- Closes the top end of a drone's rigid sail and holds its two skins to their section.
- Datum: the mast's axis, x towards the leading edge.
- Section outside the skins: chord 395 mm, nose at x = 150, 71 mm thick at x = 36, tail 1.5 mm thick. The skins are 1.4 mm ASA. Inside the nose a 1 mm strip joins them and reaches 14 mm back.
- The mast is an aluminium tube of 50 mm. It ends level with the rib's upper face, and a plug of the same diameter stands 6 mm higher. The skins are fixed to it only at the foot, and grow about 5 mm more than it does in 30 K.
- A vent cap has a 20 mm spigot at x = 95.
- For a dive the sail is laid flat with its leading edge up, and the air inside must get out.
- The rib's share of a gust is about 25 N.
- Sun and salt water; 20 a year.

With 25 N to carry, the rib is there for shape and for gluing area. It is routed from 6 mm ASA, the skins' own material, so the edge bonds well and both move together in the sun. A laser would melt the edge of this plastic and give off hydrogen cyanide. A 2 mm cutter gets into the steps at the nose.

The edge lies 1.5 mm inside the outer section: 1.4 for the skin and 0.1 for glue. At the nose it steps back to 2.6 mm over the first 14.5 mm, to make room for the joining strip. At the tail it stops 14 mm short, before it runs out to a sliver.

The mast's hole is 50.2 mm and stays unglued. The rib can then slide up the tube as the skins grow, instead of tearing them.

The vent cap is bonded into a 20.2 mm hole. A further 10 mm hole at x = 136 is close behind the nose. With the sail laid down the hole's upper edge is 6.5 mm under the highest point inside, so nearly all the air leaves there. What stays in the nose is at most 0.1 l for each metre of sail, and lifts it by 1 N. Otherwise the rib is left solid, as it is the end wall.

The model, in build123d:

```python
"""Tip rib."""

import math
from build123d import *

BOND = 0.2  # glue line
MAIN_FOIL = (395, ((14, 42), (70, 20), (170, 5), (500, 0)))  # chord; radius and end slope of each arc up to the crest
MAIN_NOSE = 150
SKIN = 1.4
RIB = 6
MAST_D = 50
NOSE_STRIP, NOSE_LAP = 1, 14  # it laps both skins inside the leading edge: thickness, reach along the chord
NOSE_VENT = (136, 0, 10)
TAIL_VENT = (-244, 0, 5)
VENT_CAP_X = 95
PITCH = {3: 0.5, 4: 0.7, 5: 0.8, 6: 1, 8: 1.25, 10: 1.5, 12: 1.75, 16: 1.5, 20: 1.5, 32: 1.5}
Z = Vector(0, 0, 1)
UP = (Align.CENTER, Align.CENTER, Align.MIN)
SIDES = (1, -1)  # port, starboard


def frame(at, z=Z, x=None):
    return Location(Plane(Vector(at), x_dir=x, z_dir=z))


def polar(radius, angle):
    return radius * math.cos(math.radians(angle)), radius * math.sin(math.radians(angle))


def boss(at, way, d, length, mode=Mode.ADD):
    with Locations(frame(at, way)):
        Cylinder(d / 2, length, align=UP, mode=mode)


def hole(at, way, d, depth):
    boss(at, way, d, depth, Mode.SUBTRACT)


def tapped(at, way, d, depth):
    """A blind thread, drilled three pitches deeper."""
    hole(at, way, d, depth)
    hole(at, way, d - PITCH[d], depth + 3 * PITCH[d])


def circles(points, d):
    with Locations(*points):
        Circle(d / 2, mode=Mode.SUBTRACT)


def foil_arcs(foil, size=1):
    """Centre, radius and the two slopes of each arc of a half section; the nose is at the origin, the tail towards -x."""
    (chord, nose), x, y, slope, arcs = foil, 0, 0, 90, []
    for radius, end in nose:
        centre = (x - polar(radius, 90 - slope)[0], y - polar(radius, 90 - slope)[1])
        arcs.append((centre, radius, slope, end))
        x, y, slope = centre[0] + polar(radius, 90 - end)[0], centre[1] + polar(radius, 90 - end)[1], end
    fall = y - 0.75
    radius = ((chord + x) ** 2 + fall ** 2) / (2 * fall)
    arcs.append(((x, y - radius), radius, 0, -math.degrees(math.asin((chord + x) / radius))))
    return [(Vector(c) * size, r * size, a, b) for c, r, a, b in arcs]


def foil_side(foil, nose, inset=0, side=1, size=1):
    """One side of a section, inset under the outer face, up to where it meets the other."""
    edges = []
    for centre, radius, a, b in foil_arcs(foil, size):
        if b < 0:
            b = max(b, -math.degrees(math.acos(-centre.Y / (radius - inset))))
        spots = [centre + Vector(polar(radius - inset, 90 - slope)) for slope in (a, (a + b) / 2, b)]
        edges.append(Edge.make_three_point_arc(*[(nose + p.X, side * p.Y) for p in spots]))
    return edges


def foil_face(foil, nose, inset=0):
    a, b = (foil_side(foil, nose, inset, side) for side in SIDES)
    tail = [] if inset else [Edge.make_line(a[-1] @ 1, b[-1] @ 1)]
    return Face(Wire(a + tail + b[::-1]))


def nose_band(foil, nose, outer, inner, lap):
    """The nose of a section between two insets."""
    with BuildSketch(mode=Mode.PRIVATE) as section:
        add(foil_face(foil, nose, outer))
        add(foil_face(foil, nose, inner), mode=Mode.SUBTRACT)
        with Locations((nose, 0)):
            Rectangle(2 * lap, 100, mode=Mode.INTERSECT)
    return section.sketch


MAST_HOLE = (0, 0, MAST_D + BOND)
foil = MAIN_FOIL
nose = MAIN_NOSE
holes = [MAST_HOLE, (VENT_CAP_X, 0, 20 + BOND)]
screws = ()

rebate = nose_band(foil, nose, 0, SKIN + BOND + NOSE_STRIP, NOSE_LAP + 0.5)
with BuildPart() as plate:
    with BuildSketch():
        add(foil_face(foil, nose, SKIN + BOND / 2))
        add(rebate, mode=Mode.SUBTRACT)
        with Locations((nose - foil[0], 0)):
            Rectangle(28, 20, mode=Mode.SUBTRACT)
        for x, y, d in (*holes, NOSE_VENT if foil == MAIN_FOIL else TAIL_VENT):
            circles([(x, y)], d)
    extrude(amount=RIB, dir=Z)
    for place in screws:
        tapped(place.position, -Plane(place).z_dir, 3, 9)

result = plate.part
```
